The crank of a small walking toy is a 3 mm square steel shaft with 0.3 mm corner radii, and it needs a round surface on which two neighbours can turn independently of the shaft. With zero at the middle of the toy, these are, both in PA6, a gear from -2.5 to 2.5 mm, its bore narrowing from 6.66 to 6.55 mm, and a cam from -16.8 to -2.6 mm, its bore narrowing from 6.96 to 6.66; the same surface also runs in a 7.0 mm hole in the gearbox's ABS wall, from -18.6 to -17 mm. Other parts on the shaft stop it at -18.9 and 2.6 mm, it turns at 54 rpm in silicone grease, and the gear's teeth push on it with about 21 N; the yearly need is 100,000.

Round bearings on a square shaft call for a sleeve that turns with the shaft. It is moulded in acetal, which slides on the PA6 gear and cam and on the ABS wall.

The outside tapers by 0.6 degrees, from 6.8 mm at the wall to 6.35 at the other end. That is the mould's draft, and it follows the neighbours' bores, so the play stays near 0.2 mm along the whole length. On the gear's 5 mm the load is only 21 / (6.5 x 5) = 0.65 MPa.

A square hole with draft from one end would fit the shaft at one point only. Two core pins therefore meet in a straight land, 3.05 mm square and 8 mm long, and the hole opens slightly toward both ends. At the thin end 0.9 mm of wall is left over the square's corners, before the lead-in chamfer.

The sleeve ends at -18.7 mm, which leaves 0.2 mm of end play. A notch 0.5 mm deep in that end keeps the gate's mark below the face.

The part in CadQuery (millimetres):

```python
"""Crank sleeve."""

import math
import cadquery as cq

DRAFT = 0.6
LEAD = 0.3  # chamfers that lead pins and spigots in
PLAY = 0.2  # of moulded pieces that run in or on each other
SELECTOR_HALF = 2.5
SQUARE = (3, 52)  # crank shaft, of bright drawn key steel
SLEEVE = 6.8  # diameter at z = -18.9, from where it narrows toward +z
SLEEVE_LAND = (-12, -4)  # where it fits the shaft
ECCENTRIC_Z = (18.9, 20.3, 27.2)  # flange, cam, end


def sleeve_at(z):
    """The crank sleeve's diameter."""
    return SLEEVE - 2 * (z + ECCENTRIC_Z[0]) * math.tan(math.radians(DRAFT))


def square_bore(land, z0, z1):
    """The hole for the crank shaft: straight along its land, and opening toward both ends."""
    size = SQUARE[0] + 0.05
    bore = cq.Workplane("XY", origin=(0, 0, land[0])).rect(size, size).extrude(land[1] - land[0])
    for plane, start, end in (("XY", land[0], z0), ("YX", land[1], z1)):
        depth = abs(end - start)
        mouth = size + 2 * depth * math.tan(math.radians(DRAFT))
        bore = bore.union(cq.Workplane(plane, origin=(0, 0, end)).rect(mouth, mouth).extrude(depth, taper=DRAFT))
    return bore


SLEEVE_END = PLAY - ECCENTRIC_Z[0]
SLEEVE_NOTCH = (2, 0.5)  # in that end, where the gate's mark lies sunk: width, depth

top = SELECTOR_HALF + 0.1
wide, deep = SLEEVE_NOTCH

notch = cq.Workplane("XY", origin=(0, 0, SLEEVE_END)).box(wide, SLEEVE, deep, centered=(True, False, False))

result = (
    cq.Workplane("XZ")
    .polyline(
        [
            (0, SLEEVE_END),
            (sleeve_at(SLEEVE_END) / 2, SLEEVE_END),
            (sleeve_at(top - LEAD) / 2, top - LEAD),
            (sleeve_at(top) / 2 - LEAD, top),
            (0, top),
        ]
    )
    .close()
    .revolve(360, (0, 0), (0, 1))
    .cut(square_bore(SLEEVE_LAND, SLEEVE_END, top))
    .cut(notch)
)
```
